- Lock under the front end of a washer's arm. It carries the front of a loose wash head, and must free it by hand, without being taken off.
- Datum: arm's centre line x = 0, underside z = 0, y to the rear from the head's middle.
- Arm: 24 mm wide, front end y −70, solid back to y −60.5, with an M3 thread at y −66.
- Head: 18 mm wide, front end y −53, underside z 0. A rib 10 mm wide hangs 3 mm below it, starting at y −42. Two plugs stand out in front to y −58.
- The lock must also limit the head's forward play to about 0.25 mm.
- Once freed, the head tips down and is drawn out forward.
- Load: less than 1 N. Splashes of salt buffer.
- Quantity: 1,500 a year.

With less than 1 N to carry, a flat 1.5 mm plate of 5052 is enough. It is laser cut and anodised against the buffer.

It turns about its one M3 screw. The rear edge is an arc of 23.75 mm radius round that screw, so it passes the rib in any position and stops 0.25 mm ahead of it. Locked, it reaches 10.75 mm under the head. The front edge lies only 4 mm from the screw: turned half round, the plate ends at y −62, clear of the plugs, and the head can drop.

The right side is flush with the arm. The left side stands out 6 mm as a tab for a gloved finger. The hole is 3.4 mm, so easing the screw is enough to turn the plate, and nothing comes loose in the hand.

CAD program (OpenSCAD, mm):

```openscad
// Head plate. The head's lock. With its thumb screw eased it turns half round; the head then tips down off its rest and is drawn out forward.

$fn = 192;

CLEAR = 3.4;  // M3
PLATE_Y = 98;
ARM_Y = 28;
ARM_W = 24;
RIB_L = 84;
HEAD_PLATE_T = 1.5;
RIB_PLAY = 0.25;
LOCK_Y = ARM_Y + 4 - PLATE_Y;
LOCK_TAB = 6;
ARM_FRONT = ARM_Y - PLATE_Y;
eps = 0.01;

module rounded(x0, x1, y0, y1, radius) {
    offset(r = radius)
        offset(delta = -radius)
            translate([x0, y0])
                square([x1 - x0, y1 - y0]);
}

module plate() {
    difference() {
        translate([0, 0, -HEAD_PLATE_T])
            linear_extrude(height = HEAD_PLATE_T)
                intersection() {
                    rounded(-ARM_W / 2 - LOCK_TAB, ARM_W / 2, ARM_FRONT, 0, 4);
                    translate([0, LOCK_Y])
                        circle(r = -LOCK_Y - RIB_L / 2 - RIB_PLAY);
                }
        translate([0, LOCK_Y, -HEAD_PLATE_T - eps])
            cylinder(d = CLEAR, h = HEAD_PLATE_T + 2 * eps);
    }
}

plate();
```
